- Carries two sealed 12 V batteries in a mower, 30 machines a year.
- Each battery is 175 × 166 × 125 mm and weighs 8 kg. They stand side by side with 9 mm between them.
- Foam tape, 3 mm thick and pressed to 2 mm, goes round the pair.
- One M8 bolt through the middle of the gap pulls a clamp down on both; its nut sits underneath.
- Datum: front face of a cross tube, 40 mm high. The tray is welded to this face only and hangs forward from it. Its underside lies 4 mm below the tube's.
- A lift shaft passes 182 mm ahead of that face, so tray and batteries must end before it.
- Rough ground: allow three times the batteries' weight.
- Rain and wash water get in and must run out.

Batteries and pressed tape set the inside at 363 × 170 mm. With 2 mm walls the tray measures 367 × 174 mm and ends 8 mm short of the lift shaft.

It hangs from one long wall, so the two end walls work as brackets. Three times 16 kg is 471 N, acting 87 mm from the tube: 41 N m. Two walls 40 mm high and 2 mm thick carry that at about 38 MPa. A flat plate without walls would sag, and nothing would hold the batteries sideways.

The blank is laser-cut S235, folded up on four sides. Its corner seams are welded shut, which ties the end walls to the wall on the tube. A 9 mm hole in the middle passes the clamp bolt. A 70 mm hole lies under each battery, but the battery stands flat on the floor and covers it by at least 48 mm all round, so with these alone water would stay in the gap and along the walls. Two more holes, 20 mm in diameter, therefore lie on the middle line of the gap, 60 mm to either side of the bolt, and each is open across the gap's full 9 mm. The foam tape is stuck on 8 mm above the floor, so water along the walls runs below it to the gap. The tray is powder-coated with the chassis.

The part in build123d (millimetres):

```python
"""Battery tray. z is up; the origin is the middle of its underside, and the tube's front face lies at y = 87."""

import math
from build123d import *

SIDES = (-1, 1)  # right, left
CLEAR = {3: 3.4, 4: 4.5, 5: 5.5, 6: 6.6, 8: 9, 10: 11, 12: 13.5}  # clearance holes, ISO 273 medium
BATTERY, BATTERY_GAP = (175, 166, 125), 9
TRAY_L = 367
TRAY_W = 174
TRAY_H = 40
TRAY_T = 2


def rounded_outline(points):
    """A closed outline through (x, y) or (x, y, corner radius)."""
    with BuildSketch() as outline:
        Polygon(*[p[:2] for p in points], align=None)
        for x, y, radius in (p for p in points if len(p) == 3):
            fillet(outline.vertices().sort_by_distance((x, y, 0))[0], radius)
    face = outline.sketch.face()
    return face if face.normal_at().Z > 0 else -face


def panel(plane, points, thickness):
    extrude(plane * rounded_outline(points), amount=thickness, dir=plane.z_dir)


def bend(plane, start, end, angle, thickness, radius):
    """Folds the edge from start to end of a panel that lies to its left; a positive angle folds toward the plane's z.
    Gives the plane of the next panel, with its origin in the middle of the fold and y pointing away from it."""
    a, b = plane.from_local_coords(start), plane.from_local_coords(end)
    up, along = plane.z_dir, (b - a).normalized()
    hinge = Axis(a + up * (thickness + radius if angle > 0 else -radius), -along if angle > 0 else along)
    edge = Face(Wire.make_polygon([a, b, b + up * thickness, a + up * thickness]))
    revolve(edge, axis=hinge, revolution_arc=abs(angle))
    turn = Location(hinge.position) * Location((0, 0, 0), hinge.direction, abs(angle)) * Location(-hinge.position)
    return Plane(turn * Plane((a + b) / 2, x_dir=-along, z_dir=up).location)


def oblong(width, length, radius=None):
    """The outline of a plain flange, with its free corners rounded."""
    corner = (radius,) if radius else ()
    return [(-width / 2, 0), (width / 2, 0), (width / 2, length, *corner), (-width / 2, length, *corner)]


def pan(length, width, depth, thickness):
    """An open box of these outside sizes, its floor on z = 0, folded up at a radius of one thickness."""
    # The four corner seams are welded shut before coating; their beads are left off
    x, y = length / 2 - 2 * thickness, width / 2 - 2 * thickness
    corners = [(-x, -y), (x, -y), (x, y), (-x, y)]
    panel(Plane.XY, corners, thickness)
    for a, b in zip(corners, corners[1:] + corners[:1]):
        wall = bend(Plane.XY, a, b, 90, thickness, thickness)
        panel(wall, oblong(math.dist(a, b) + 2 * thickness - 0.6, depth - 2 * thickness), thickness)


def drill(diameter, places, depth=12):
    """Holes along the z of each place, as deep to one side as to the other."""
    add([place * Solid.make_cylinder(diameter / 2, 2 * depth, Plane.XY.offset(-depth)) for place in places], mode=Mode.SUBTRACT)


with BuildPart() as tray:
    pan(TRAY_L, TRAY_W, TRAY_H, TRAY_T)
    drill(CLEAR[8], [Pos()])
    drill(70, [Pos(s * (BATTERY[0] + BATTERY_GAP) / 2, 0) for s in SIDES])  # drains for what creeps under the batteries, which cover them
    drill(20, [Pos(0, s * 60) for s in SIDES])  # open drains, in the gap between the batteries

result = tray.part
```
